This is the back and sides of a robotic hand's upright forearm, round a column of servos. Heights z are from the forearm's foot, x runs across, y to the back.

- Share the neighbours' rounded outline, 90 wide and 86 deep, its back at y = 44.
- Stand on the end cap at z = 58. Its four tongues, 2.1 mm inside the outline, take 2.5 mm screws at z = 65.6, near (-42, 22), (-43, -1), (45, -3) and (8, 44).
- Carry the servo housing at z = 275, with 2.9 mm screws from above at (-37, 10.6), (34.6, 10.6) and (-3, 38.4).
- Hold the servo bed, back face y = 7, by 2.9 mm screws at x = -37 and 34.6, z = 75.5 and 201.5.
- Leave the front open to a cover at y = -9.
- Hold a 40 mm fan (holes 32 apart), outlet at y = 38.5, centre x = -5.5, z = 238.
- Pass cooling air but no fingers; inside air reaches 47 °C.
- Ten a year.

Ten a year does not pay for a mould, so I print it standing, in PLA. It touches no servo, and the air inside stays below the 60 °C or so at which PLA softens.

The wall is 2 mm, which leaves 0.1 mm to the end cap's tongues. Two inside ribs, 7.2 mm wide, take the bed's screws at y = 7 and the housing's from above. Between the two screw levels they run out into the wall. The upper ones start again on a slope of 10.8 mm in 14 mm, steep enough to print without support.

The fan sits on a pad 5.5 mm thick with a 45° underside, behind seven slots. A short rib above it takes the third housing screw.

Ten columns of slots at two levels let air in. They are 3.6 mm wide, too narrow for a finger, and their pointed ends close without support. The end cap's four screws are countersunk.

CAD program (build123d, mm):

```python
"""Forearm shell."""

import functools
import math
from build123d import *

ADD, CUT, KEEP = Mode.ADD, Mode.SUBTRACT, Mode.INTERSECT
FAR = 60  # a cut that goes right through
PILOT = 2.3  # for a 2.9 thread-forming screw
FOREARM_TOP = 365
WALL = 2
FRONT_WALL = -35 - WALL
LOBES = [(-22.5, FRONT_WALL, 3), (-10, FRONT_WALL, 4), (2, -44, 14), (14, FRONT_WALL, 4), (37, FRONT_WALL, 3), (37, -28, 1), (48, -12, 28),
         (37, 22, 30), (13, 44, 5), (-25, 44, 7), (-46, 20, 30), (-41.5, -16, 10), (-27.5, -26.5, 3)]  # corners and their radii
SERVO_HOUSING_BOTTOM = FOREARM_TOP - 90
END_CAP_TOP = 58
COVER_SEAM = -9
SIDE_SCREW = 7.6  # from the seam
END_CAP_TABS = [(-47, 24), (-49, -2), (49, -2), (8, 50)]
SHELL_RIBS, RIB, RIB_BEYOND, RIB_RUN_OUT = [(-37, 10.6), (34.6, 10.6), (-3, 38.4)], 7.2, 6, 14
VENT_WIDTH, VENT_HEIGHT = 3.6, 22
BACK_VENTS = [(-18.5, 50), (-12, 50), (4.5, 50), (10.5, 50)]
FLANK_VENTS = [(22, 45), (27, 40), (32, 35), (-34, 45), (-41, 38), (-46, 30)]
SHELL_VENT_LEVELS = (88, 126)
FAN_AT, FAN_GRILLE = (-5.5, 38.5, 238), 5.4  # the middle of its outlet face; pitch of the slots
FAN_SIDE = 40
FAN_HOLES = 32
FAN_BORE = 37.4
BED_THICK = 7
BED_SCREW_LEVELS = (75.5, 201.5)


def spot(frame, x=0.0, y=0.0, z=0.0):
    return (frame * Pos(x, y, z)).position


def heading(frame, x=0.0, y=0.0, z=0.0):
    return spot(frame, x, y, z) - frame.position


def facing(origin, z_dir, x_dir=None):
    return Plane(origin, x_dir=x_dir, z_dir=z_dir).location


FRONTAL = Plane(origin=(0, 0, 0), x_dir=(1, 0, 0), z_dir=(0, -1, 0))  # sketches in x and z
SAGITTAL = Plane.YZ


def contour(corners):
    """A sketch through corners (x, y) or (x, y, radius)."""
    points = [c[:2] for c in corners]
    turning = sum(a[0] * b[1] - a[1] * b[0] for a, b in zip(points, points[1:] + points[:1]))
    with BuildSketch() as sketch:
        Polygon(*(points if turning > 0 else points[::-1]), align=None)
        for corner in corners:
            if len(corner) > 2:
                fillet(sketch.vertices().sort_by_distance((*corner[:2], 0))[0], corner[2])
    return sketch.sketch


def slab(shape, low, high, plane=Plane.XY, mode=ADD):
    """A sketch, or a list of corners, extruded between two heights over a plane."""
    sketch = contour(shape) if isinstance(shape, list) else shape
    extrude(plane.offset(low).location * sketch, amount=high - low, dir=plane.z_dir, mode=mode)


def plate(shape, front, back, mode=ADD):
    """A sketch in x and z, extruded between two values of y."""
    slab(shape, -back, -front, FRONTAL, mode)


def block(xs, ys, zs, at=Location(), mode=ADD):
    with Locations(at * Pos(min(xs), min(ys), min(zs))):
        Box(abs(xs[1] - xs[0]), abs(ys[1] - ys[0]), abs(zs[1] - zs[0]), align=Align.MIN, mode=mode)


def rod(start, end, diameter, at=Location(), mode=ADD):
    start, end = Vector(start), Vector(end)
    with Locations(at * facing((start + end) / 2, end - start)):
        Cylinder(diameter / 2, (end - start).length, mode=mode)


def hole(start, end, diameter, at=Location()):
    rod(start, end, diameter, at, CUT)


def round_body(profile, at=Location(), mode=ADD):
    """A profile (radius, z) revolved about the frame's z."""
    revolve(at * FRONTAL.location * contour(profile), axis=Axis(at.position, heading(at, z=1)), mode=mode)


def countersink(at):
    """For a 2.5 countersunk screw through a wall."""
    round_body([(0, 1), (3.6, 1), (1.4, -1.2), (1.4, -WALL - 0.6), (0, -WALL - 0.6)], at * Rot(0, 0, 45), CUT)


@functools.cache
def lobes(inset=0.0):
    """The forearm's section."""
    with BuildSketch() as section:
        add(contour(LOBES))
        if inset:
            offset(amount=-inset)
    return section.sketch


def on_wall(near, z):
    """A frame on the forearm's skin, z outward and y up."""
    outside = Vector(*near)
    point = lobes().wire().closest_points(outside)[0]
    normal = (outside - point).normalized()
    return facing(point + Vector(0, 0, z), normal, Vector(0, 0, 1).cross(normal))


def vent(at, height, depth=WALL + 0.6):
    """An upright slot with pointed ends, too narrow for a finger."""
    w, h = VENT_WIDTH / 2, height / 2
    slab([(0, -h - w), (w, -h), (w, h), (0, h + w), (-w, h), (-w, -h)], -depth, 1, Plane(at), CUT)


def vents(columns, levels, height=VENT_HEIGHT):
    for near in columns:
        for z in levels:
            vent(on_wall(near, z), height)


END_CAP_SCREWS = [on_wall(near, END_CAP_TOP + SIDE_SCREW) for near in END_CAP_TABS]
BED_SCREWS = [facing((x, 0, z), (0, -1, 0)) for x, _ in SHELL_RIBS[:2] for z in BED_SCREW_LEVELS]
FAN = facing(FAN_AT, (0, -1, 0), (1, 0, 0))
FAN_PAD = max(corner[1] for corner in LOBES) - FAN_AT[1]
FAN_CORNERS = [(x * FAN_HOLES / 2, y * FAN_HOLES / 2) for x in (-1, 1) for y in (-1, 1)]
FAN_SCREWS = [FAN * Pos(x, y, -FAN_PAD) * Rot(180, 0, 0) for x, y in FAN_CORNERS]

bottom, top = END_CAP_TOP, SERVO_HOUSING_BOTTOM
low, high = BED_SCREW_LEVELS[0] + RIB_BEYOND, BED_SCREW_LEVELS[1] - RIB_BEYOND
with BuildPart() as room:
    slab(lobes(WALL), bottom, top)
    for x, y in SHELL_RIBS[:2]:  # each rib runs out into the wall between the screws of the bed
        inner, outer = (x + math.copysign(1, x) * reach for reach in (-RIB / 2, RIB))
        for end, screw, slope in ((bottom, low, 1), (top, high, -1)):
            plate([(inner, end), (inner, screw), (outer, screw + slope * RIB_RUN_OUT), (outer, end)], y - RIB / 2, y + RIB / 2, CUT)
with BuildPart() as shell:
    slab(lobes(), bottom, top)
    add(room.part, mode=CUT)
    block((-FAR, FAR), (-FAR, COVER_SEAM), (bottom, top), mode=CUT)
    (x, y), (fan_x, face, fan_z), half = SHELL_RIBS[2], FAN_AT, FAN_SIDE / 2
    back = face + FAN_PAD
    slab([(face, fan_z - half), (back, fan_z - half - FAN_PAD), (back, fan_z + half), (face, fan_z + half)], fan_x - half, fan_x + half, SAGITTAL)  # the fan's pad
    slab([(face, fan_z + half), (back, fan_z + half), (back, top), (y - RIB / 2, top), (y - RIB / 2, fan_z + half + 4)], x - RIB / 2, x + RIB / 2, SAGITTAL)
    slab(lobes(), bottom, top, mode=KEEP)
    for k in range(-3, 4):
        vent(FAN * Pos(k * FAN_GRILLE, 0, 0), 2 * math.sqrt((FAN_BORE / 2) ** 2 - (k * FAN_GRILLE) ** 2) - VENT_WIDTH, FAN_PAD + 1)
    for screw in FAN_SCREWS:
        hole((0, 0, 0), (0, 0, -FAN_PAD), 4.4, screw)
    for x, y in SHELL_RIBS:
        hole((x, y, top), (x, y, top - 12), PILOT)
    for screw in BED_SCREWS:
        hole((0, 0, -BED_THICK), (0, 0, -BED_THICK - 7.2), PILOT, screw)
    vents(BACK_VENTS + FLANK_VENTS, SHELL_VENT_LEVELS)
    for screw in END_CAP_SCREWS:
        countersink(screw)

result = shell.part
```
